- Closes one of two like pad drives in a cleaning robot and holds the upper ends of its shaft and pins. 100,000 a year.
- Datum: the chassis floor and the output axis; x runs along the motor.
- Output shaft: 6 mm, its top at 15.8 mm, in a flanged bush 6 x 10 x 6. It pushes sideways with up to about 70 N.
- Pins: 5 mm at (22.1, -17.2), top at 16.5; 3 mm at (3, -28.9), top at 21.5.
- Gears: 45.4 mm across on the output axis, 36.3 on the thick pin up to 14 high, 20.4 on the thin pin up to 18.7 high.
- Motor: 27.7 mm across, axis at y = -42 and 16.5 high, front face at x = -11. It needs air.
- Air duct: the edge of its cover, 6 to 8 high, runs beside the motor at y = -25.7 and ends in a round corner at x = -26.8.
- Worm bearing: 7 x 3 mm, at x = 13.3 on that axis, in an open-topped stand.
- Chassis: 3 mm dowels, 8 high and tapered from 3 mm upward, at (28.5, 8) and (39, -36); screw bosses, 6.2 mm across and 8 high, for 2.9 mm screws, at (19, 22), (42, -2), (23.5, -48.5) and (-20, -21.5).
- A circuit board 20.5 mm above the floor needs support at (-14.5, -12) and (10.5, -12) while plugs are pushed in. It is cut away over motor and worm, where its edges run at y = -15.8 and x = 19.6.

A shaft and two pins must enter this cover blind, so the order in which things meet matters. The dowels engage 8 mm before the cover is down, the shaft 5.5 mm, and the pins less than 3 mm. When the shaft enters, the tapered dowels have the cover in line to about 0.4 mm; when the pins enter, they fit closely.

It is one ABS moulding with 1.8 mm walls that follow the gears at 0.8 to 1.1 mm, since their draft narrows the gap upward. The bush is pressed into a bore with twelve small ribs, which it crushes, and which take up the scatter of the moulding. A grid of low ribs stiffens the roof round it against the sideways push.

A tunnel with 0.5 mm of air covers the front part of the motor and stays open at the back. It starts at x = -29, beside the round corner of the duct's cover, and clears it by 0.6 mm; from x = -37, its side would overlap that cover's edge by 0.04 mm. A saddle reaches down into the stand and keeps the worm's bearing in place. Two posts end 0.1 mm under the board and carry it only while it is pressed. Everything draws along the shaft, so the mould needs no slide.

The model, in CadQuery:

```python
"""Gear cover. Here the output axis is at x = 73, y = 0, and the chassis floor at z = 21."""

import math
import cadquery as cq

DRAFT = 1  # on all moulded walls, bosses and ribs
FINE_DRAFT = 0.6  # on the saddle
CLEAR = 3.3
BOSS = 6
PAD_X = 73
FLOOR_Z = 21
WORM_M, WORM_PITCH_D, WORM_WHEEL_N = 0.6, 7, 32
FIRST_M = 0.8
LAST_M = 1
PINION_N = 12
GEAR_N = 44
SHIFT = 0.3
MOTOR_FACE, MOTOR_Y, MOTOR_Z = 62, -42, 37.5
DRIVE_D = 27.7
WORM_FROM = 2.6
WORM_COLLAR = 3.4
WORM_L = 14
WORM_NECK = 2.8
BEARING_D = 7
BEARING_W = 3
JOURNAL_FROM = WORM_FROM + WORM_COLLAR + WORM_L + WORM_NECK
BEARING_X = MOTOR_FACE + JOURNAL_FROM + BEARING_W / 2


def polar(r, angle):
    return cq.Vector(r * math.cos(math.radians(angle)), r * math.sin(math.radians(angle)))


OUT_AT = cq.Vector(PAD_X, 0)
WORM_WHEEL_AT = cq.Vector(76, MOTOR_Y + (WORM_PITCH_D + WORM_M * WORM_WHEEL_N) / 2)
FIRST_CENTRES, LAST_CENTRES = FIRST_M * (PINION_N + GEAR_N) / 2, LAST_M * (PINION_N + GEAR_N) / 2
SPAN = WORM_WHEEL_AT - OUT_AT
CLUSTER_ANGLE = math.degrees(math.atan2(SPAN.y, SPAN.x) + math.acos((LAST_CENTRES**2 + SPAN.Length**2 - FIRST_CENTRES**2) / (2 * LAST_CENTRES * SPAN.Length)))
CLUSTER_AT = OUT_AT + polar(LAST_CENTRES, CLUSTER_ANGLE)
HIGH_Z = 35.3
WHEEL_FACE = 4.4
END_PLAY = 0.3
CRUSH = 0.2
CRUSH_R = 0.5
CRUSH_RIBS = 12
FAST_PIN = 3
SLOW_PIN = 5
PIN_L = 20
FAST_PIN_Z = 22.5
SLOW_PIN_Z = 17.5
PIN_SEAT = 0.1
LEAD_IN = 0.6
UPPER_BUSH = (6, 10, 6, 14)
UPPER_BUSH_Z = 33.3
SHAFT_TOP = 36.8
COVER_WALL, COVER_LOW, COVER_HIGH, HUMP_FROM, HUMP_TO = 1.8, 35.3, 43, 44, 67.6  # the tunnel starts beside the round corner of the duct's cover
GEAR_GAP = 1.1
TUNNEL_GAP = 0.5
WORM_BOX = (61, 90, -54.3, -17.5)
COVER_SCREWS, COVER_BOSS_Z = [(92, 22), (115, -2), (96.5, -48.5), (53, -21.5)], 29
DOWELS = [(101.5, 8), (112, -36)]
DOWEL_D = 3
DOWEL_PLAY = 0.08
DOWEL_EAR = 3
BOARD_Z = 41.5
BOARD_RESTS = [(58.5, -12), (83.5, -12)]


def taper(height, draft=DRAFT):
    return abs(height) * math.tan(math.radians(draft))


def studs(places, d, z0, z1, draft=DRAFT):
    """Round bosses, or the pins of holes: d across at z0, narrowing toward z1."""
    solids = []
    height = abs(z1 - z0)
    direction = cq.Vector(0, 0, 1 if z1 > z0 else -1)
    for place in places:
        foot = cq.Vector(place) + cq.Vector(0, 0, z0)
        if draft:
            solids.append(cq.Solid.makeCone(d / 2, d / 2 - taper(height, draft), height, foot, direction))
        else:
            solids.append(cq.Solid.makeCylinder(d / 2, height, foot, direction))
    return cq.Workplane("XY").newObject(solids)


def block(x0, x1, y0, y1, z0, z1, draft=DRAFT):
    """A rib or pad that narrows from z0 toward z1."""
    t = taper(z1 - z0, draft)
    return (
        cq.Workplane("XY", origin=((x0 + x1) / 2, (y0 + y1) / 2, z0))
        .rect(x1 - x0, y1 - y0)
        .workplane(offset=z1 - z0)
        .rect(x1 - x0 - 2 * t, y1 - y0 - 2 * t)
        .loft(ruled=True)
    )


def lug(a, b, d, z0, z1, draft=DRAFT):
    """A boss with round ends from a to b, that narrows from z0 toward z1."""
    a, b = cq.Vector(a), cq.Vector(b)
    along = b - a
    angle = math.degrees(math.atan2(along.y, along.x))
    end_d = d - 2 * taper(z1 - z0, draft)
    return (
        cq.Workplane("XY", origin=((a.x + b.x) / 2, (a.y + b.y) / 2, z0))
        .slot2D(along.Length + d, d, angle)
        .workplane(offset=z1 - z0)
        .slot2D(along.Length + end_d, end_d, angle)
        .loft(ruled=True)
    )


def ribbed_seat(place, d, z0, z1, ribs=CRUSH_RIBS, crush=CRUSH):
    """The room of a bush or pin: a free bore with ribs that it crushes, and that so take up the moulding's scatter."""
    origin = (place.x, place.y, z0)
    crushed = (
        cq.Workplane("XY", origin=origin)
        .polarArray((d - crush) / 2 + CRUSH_R, 0, 360, ribs)
        .circle(CRUSH_R)
        .extrude(z1 - z0)
    )
    return cq.Workplane("XY", origin=origin).circle(d / 2 + 0.05).extrude(z1 - z0).cut(crushed)


def round_bearing(along, across, z0, z1, draft=FINE_DRAFT):
    """A block that is so much larger than the worm's bearing on each side."""
    x, y = BEARING_W / 2 + along, BEARING_D / 2 + across
    return block(BEARING_X - x, BEARING_X + x, MOTOR_Y - y, MOTOR_Y + y, z0, z1, draft)


def along_worm(d, x0, x1):
    return cq.Workplane("YZ", origin=(x0, MOTOR_Y, MOTOR_Z)).circle(d / 2).extrude(x1 - x0)


def hump(grow, start):
    """The tunnel over a drive motor."""
    r = DRIVE_D / 2 + TUNNEL_GAP + grow
    foot = FLOOR_Z - (0 if grow else 1)
    shoulder = polar(r, DRAFT)
    spread = shoulder.x + taper(MOTOR_Z + shoulder.y - foot)
    return (
        cq.Workplane("YZ", origin=(start, 0, 0))
        .moveTo(MOTOR_Y - shoulder.x, MOTOR_Z + shoulder.y)
        .threePointArc((MOTOR_Y, MOTOR_Z + r), (MOTOR_Y + shoulder.x, MOTOR_Z + shoulder.y))
        .lineTo(MOTOR_Y + spread, foot)
        .lineTo(MOTOR_Y - spread, foot)
        .close()
        .extrude(HUMP_TO + 5 - start)
        .intersect(block(start, HUMP_TO + grow, MOTOR_Y - 30, MOTOR_Y + 30, foot - 1, 60))
    )


def gear_room(grow, start=HUMP_FROM):
    """The room of one gear train; grown by the wall, the outside of its cover."""
    foot = FLOOR_Z - (0 if grow else 1)
    x0, x1, y0, y1 = WORM_BOX
    return (
        studs([OUT_AT], LAST_M * (GEAR_N + 2 - 2 * SHIFT) + 2 * (GEAR_GAP + grow), foot, COVER_LOW + grow)
        .union(studs([CLUSTER_AT], FIRST_M * (GEAR_N + 2 - 2 * SHIFT) + 2 * (GEAR_GAP + grow), foot, COVER_LOW + grow))
        .union(block(x0 - grow, x1 + grow, y0 - grow, y1 + grow, foot, COVER_HIGH + grow))
        .union(hump(grow, start))
    )


roof = COVER_LOW + COVER_WALL
anchors = (OUT_AT, CLUSTER_AT, (80, COVER_SCREWS[2][1] + 6), (60, -32))
ears = [(ear, cq.Vector(ear) + (cq.Vector(anchor) - cq.Vector(ear)).normalized() * 7) for ear, anchor in zip(COVER_SCREWS, anchors)]

# it holds the worm's bearing down in its stand
saddle = round_bearing(-0.03, -0.05, COVER_HIGH + 1, MOTOR_Z + 2).cut(along_worm(BEARING_D - 0.06, BEARING_X - 3, BEARING_X + 3))

room = (
    gear_room(0, HUMP_FROM - 3)
    .cut(saddle)
    .cut(studs([OUT_AT], UPPER_BUSH[3] + 0.4, roof, UPPER_BUSH_Z))
    .cut(studs([WORM_WHEEL_AT], FAST_PIN + 3.6, COVER_HIGH + 1, HIGH_Z + WHEEL_FACE + END_PLAY))
)

grid = cq.Workplane("XY")
for x in (60, 73, 86, 102):
    grid = grid.union(block(x - 0.6, x + 0.6, -40, 30, roof - 0.5, roof + 1.2))
for y in (-26, -13, 0, 13):
    grid = grid.union(block(45, 120, y - 0.6, y + 0.6, roof - 0.5, roof + 1.2))
grid = grid.intersect(gear_room(COVER_WALL - 0.6).translate((0, 0, 3)))

cover = gear_room(COVER_WALL)
for ear in ears:
    cover = cover.union(lug(*ear, BOSS + 3.8, FLOOR_Z, COVER_BOSS_Z + 2))
cover = cover.union(studs([(WORM_BOX[0] - 2.2, COVER_SCREWS[3][1])], 4, FLOOR_Z, COVER_BOSS_Z + 2))
for dowel, centre in zip(DOWELS, (OUT_AT, CLUSTER_AT)):
    inward = (centre - cq.Vector(dowel)).normalized()
    cover = cover.union(lug(dowel, cq.Vector(dowel) + inward * 5, DOWEL_D + 4, FLOOR_Z, FLOOR_Z + DOWEL_EAR))
cover = (
    cover.union(grid)
    .union(studs(BOARD_RESTS, 3, roof - 0.5, BOARD_Z - 0.1))  # they carry the main board while its plugs are pushed in
    .union(studs([OUT_AT], UPPER_BUSH[1] + 4, roof - 1, roof + 2))
    .union(studs([CLUSTER_AT], SLOW_PIN + 4, roof - 1, roof + 2))
    .cut(room)
)
for ear in ears:
    cover = cover.cut(lug(*ear, BOSS + 0.55, FLOOR_Z - 1, COVER_BOSS_Z))
cover = (
    cover.cut(studs(COVER_SCREWS, CLEAR, COVER_BOSS_Z - 1, COVER_BOSS_Z + 3, 0))
    .cut(ribbed_seat(OUT_AT, UPPER_BUSH[1], UPPER_BUSH_Z - 1, SHAFT_TOP + 0.7))
    .cut(studs([OUT_AT], UPPER_BUSH[1] + 0.8, UPPER_BUSH_Z, UPPER_BUSH_Z + 0.6, 45))
)
for places, d, mouth, end in (
    ([CLUSTER_AT], SLOW_PIN + PIN_SEAT, COVER_LOW, SLOW_PIN_Z + PIN_L + END_PLAY),
    (DOWELS, DOWEL_D + DOWEL_PLAY, FLOOR_Z, FLOOR_Z + DOWEL_EAR),
    ([WORM_WHEEL_AT], FAST_PIN + PIN_SEAT, HIGH_Z + WHEEL_FACE + END_PLAY, FAST_PIN_Z + PIN_L + END_PLAY),
):
    cover = cover.cut(studs(places, d, mouth, end, 0)).cut(studs(places, d + 2 * LEAD_IN, mouth, mouth + LEAD_IN, 45))

result = cover
```
